A holder for the positioning module on a quadcopter's deck.

- Module: 18 x 18 x 6 mm, about 10 g, fitted and removed by hand from the front, with its top open to the sky.
- It must stay in at 8 g, which is about 0.8 N, and through knocks.
- Deck: flat, 1.5 mm thick. Two slots, 2 wide and 3.5 long fore and aft, are centred 7 mm either side of the holder's middle and 0.5 mm behind it. A nylon cable tie 2.5 x 1 mm can pass through them.
- The deck is free for 14 mm to each side and aft of the holder's middle, and for 40 mm fore of it.
- Outdoor use.
- Yearly need: 300.

The tie has to cross the floor under the module, so the module slides on two ledges 1 mm above the floor, level with the top of the tie. The room inside is 18.4 wide and 6.3 high, and its 0.3 of play in height takes up a tie that stands a little proud.

PETG is too stiff for lips that spread, so I make the front 8 mm of the floor the spring. It is a leaf 0.9 thick, 0.5 above the deck, with a barb on it. The mouth is 5.7 high for a 6 mm module, so the leaf gives 0.3, and the deck stops it at 0.5 before it is overbent. The barb's back slopes at 45 degrees, which lets the module be pulled out again. I estimate 15 to 30 N for that, to be tested. Fingers alone get no hold for such a pull: the module sits about 1.6 mm inside the mouth, shut in by the side walls, the leaf and the lips. A hole in the rear wall, to push it out, doesn't suit either, as only 3.5 mm of deck is kept free behind it. So I have a pull strip put on the module before it goes in: polyester tape 5 mm wide and at most 0.1 thick, stuck round its back and both sides, with each end folded on itself and left 15 mm out of the mouth. The strip takes 0.2 of the 0.4 of play in width and, behind the module, all of the 0.1 in length. Such tape bears about 4 N per mm of width, so its two ends together bear 40 N, and fingers can draw the module out from the front.

A window 12.2 wide leaves the sky open between two lips. It is printed standing on its rear wall, so floor and lips rise as walls and the leaf spans the sides along its layers.

CAD program (build123d, mm):

```python
"""Module pocket. Open toward the nose; the module presses the leaf down, slides over the tie on two ledges, and snaps behind the barb."""

import math
from build123d import *

RELIEF_R = 0.6  # corners of the tie slots
WINDOW_R = 1.5
TIE_SLOT = (3.5, 2)
POCKET_Y, POCKET = 32, (20.6, 21, 10)
POCKET_FLOOR, POCKET_ROOM = 1, (18.4, 19.6, 7.3)
POCKET_WINDOW, POCKET_EDGE = (12.2, 16.5), 1.5
LEAF_L, LEAF_T, LEAF_GAP = 8, 0.9, 0.5
BARB_W, BARB_H, BARB_RAMP, NUB_H = 5, 0.4, 1.1, 0.2  # the leaf's barb over the ledges, and a nub under each lip
POCKET_TIE_Y, POCKET_TIE_X = 32.5, 6
TIE_T = 1


def pair(place):
    return [(-place[0], place[1]), place]


POCKET_TIE_SLOTS = pair((POCKET_TIE_X + TIE_SLOT[1] / 2, POCKET_TIE_Y))


def tie_slots(places, rotation=0):
    with BuildSketch() as slots:
        with Locations(*places):
            RectangleRounded(*TIE_SLOT, RELIEF_R, rotation=rotation)
    return slots.sketch


UP = (Align.CENTER, Align.CENTER, Align.MIN)

mouth, ledge, lip, leaf = -POCKET[1] / 2, POCKET_FLOOR + TIE_T, POCKET_FLOOR + POCKET_ROOM[2], LEAF_GAP + LEAF_T
with BuildPart() as pocket:
    Box(*POCKET, align=UP)
    fillet(pocket.edges().filter_by(Axis.Y).group_by(Axis.Z)[-1], POCKET_EDGE)
    with BuildSketch(Plane.YZ), Locations((mouth, 0)):  # the room over the leaf and the ledges, and the gap under the leaf
        Polygon((0, leaf), (LEAF_L - BARB_RAMP, leaf), (LEAF_L, ledge), (POCKET_ROOM[1], ledge), (POCKET_ROOM[1], lip),
                (2 * BARB_RAMP, lip), (BARB_RAMP, lip - NUB_H), (0, lip), align=None)
        Polygon((0, 0), (LEAF_L + LEAF_GAP, 0), (LEAF_L, LEAF_GAP), (0, LEAF_GAP), align=None)
    extrude(amount=POCKET_ROOM[0] / 2, both=True, mode=Mode.SUBTRACT)
    with BuildSketch(Plane.YZ), Locations((mouth, 0)):  # between the ledges
        Polygon((0, leaf), (LEAF_L + LEAF_GAP, leaf), (LEAF_L + LEAF_T, POCKET_FLOOR), (POCKET_ROOM[1], POCKET_FLOOR), (POCKET_ROOM[1], ledge), (0, ledge), align=None)
    extrude(amount=POCKET_TIE_X + TIE_SLOT[1], both=True, mode=Mode.SUBTRACT)
    with BuildSketch(Plane.YZ), Locations((mouth, leaf)):  # the barb; its back slopes 45 degrees, so the module can be pulled out by the strip of tape round it
        high = ledge + BARB_H - leaf
        Polygon((0, 0), (BARB_RAMP + high, 0), (BARB_RAMP, high), (0, high - BARB_RAMP * math.tan(math.radians(30))), align=None)
    extrude(amount=BARB_W / 2, both=True)
    with BuildSketch(Plane.XY.offset(POCKET[2])), Locations((0, -POCKET[1] / 2)):
        RectangleRounded(POCKET_WINDOW[0], 2 * POCKET_WINDOW[1], WINDOW_R)
    extrude(amount=-POCKET[2] / 2, mode=Mode.SUBTRACT)
    extrude(tie_slots([(x, y - POCKET_Y) for x, y in POCKET_TIE_SLOTS], 90), amount=POCKET_FLOOR, mode=Mode.SUBTRACT)

result = pocket.part
```
